- Wires run through the middle of a robot's first joint, inside a hollow shaft that spins at up to 2,900 rpm. This part keeps them off it.
- Datum: the reducer's output face, on the joint's axis.
- The shaft's bore is 36. It starts 1 below the face and ends at 78 below, where a pulley's web, 3 thick and also bored 36, is screwed on. The heads of its six M3 screws, 5.5 across and 3 high, stand on the web's far side on a circle of 40.5, and spin with it.
- The slow output link sits on the face and has a recess of 50, 6 deep, open toward the reducer.
- The wires twist by 170 degrees each way and are greased.
- Wanted: as wide a way as the shaft allows, and no edge that cuts insulation.
- 40 a year.

If the tube turns with the slow output link, the wires never see the shaft's speed. So it gets a flange of 50.08 x 6 that presses into the link's recess and is then shut in by the reducer's face. It needs no screws.

The tube is 34 outside, which leaves 1 mm all round in the shaft's bore of 36. With a wall of 3 the way through is 28. It reaches 87 below the face, 6 past the pulley's web and 3 past its screws' heads, so the wires are still covered where they leave. The heads leave a way of only 40.5 - 5.5 = 35, so a tube of 34 would have a gap of just 0.5 mm there.

I turn it from acetal bar. The plastic is smooth against greased wires, and if the tube ever touches the shaft's bore, it rubs without scoring it. But a free end of 34 that strays would meet the screws' heads first, and they would chip it. So the last 10 are turned down to 32 outside: that leaves 1.5 mm at the heads and a wall of 2, and the tube meets the smooth bore first. The ends of the bore are chamfered by 0.5.

The part in build123d (millimetres):

```python
"""Base cable tube."""

from collections import namedtuple
from build123d import *

Hollow = namedtuple("Hollow", "body body_h flange length gear shaft bore tail pcd count out_pcd out_count screw")
HOLLOW1 = Hollow(115, 26, 147, 48, 82, 45, 36, 30, 100, 16, 132, 12, 5)
LEAD = 0.5
BASE_TUBE_FLANGE = 50


def outline(*points):
    """A polygon of (x, y) or (x, y, corner radius)."""
    area = sum(a[0] * b[1] - a[1] * b[0] for a, b in zip(points, points[1:] + points[:1]))
    with BuildSketch() as sketch:
        Polygon(*[tuple(p[:2]) for p in points[::1 if area > 0 else -1]], align=None)
        for x, y, r in (p for p in points if len(p) > 2 and p[2]):
            fillet(sketch.vertices().sort_by_distance((x, y, 0))[0], r)
    return sketch.sketch


def turned(outside, inside=(), lead=LEAD):
    """A stepped round piece: z, diameter, z, diameter, z ... rising, outside and inside. Every outer corner is chamfered."""
    walk = lambda steps: [(steps[k] / 2, steps[k + side]) for k in range(1, len(steps), 2) for side in (-1, 1)]
    points = [Vector(p) for p in walk(outside) + (walk(inside) or [(0, outside[0]), (0, outside[-1])])[::-1]]
    profile = []
    for a, b, c in zip(points[-1:] + points, points, points[1:] + points[:1]):
        size = min(lead, (b - a).length * 0.4, (c - b).length * 0.4)
        profile += [b + (p - b).normalized() * size for p in (a, c)] if b.X and (b - a).cross(c - b).Z > 0 else [b]
    revolve(Plane.XZ * outline(*[(p.X, p.Y) for p in profile]), Axis.Z)


with BuildPart() as part:
    # The last 10 are thinner, to clear the heads of the pulley's screws
    turned((-HOLLOW1.length - HOLLOW1.tail - 9, 32, -HOLLOW1.length - HOLLOW1.tail + 1, 34, 0, BASE_TUBE_FLANGE + 0.08, 6), (-HOLLOW1.length - HOLLOW1.tail - 9, 28, 6))

result = part.part
```
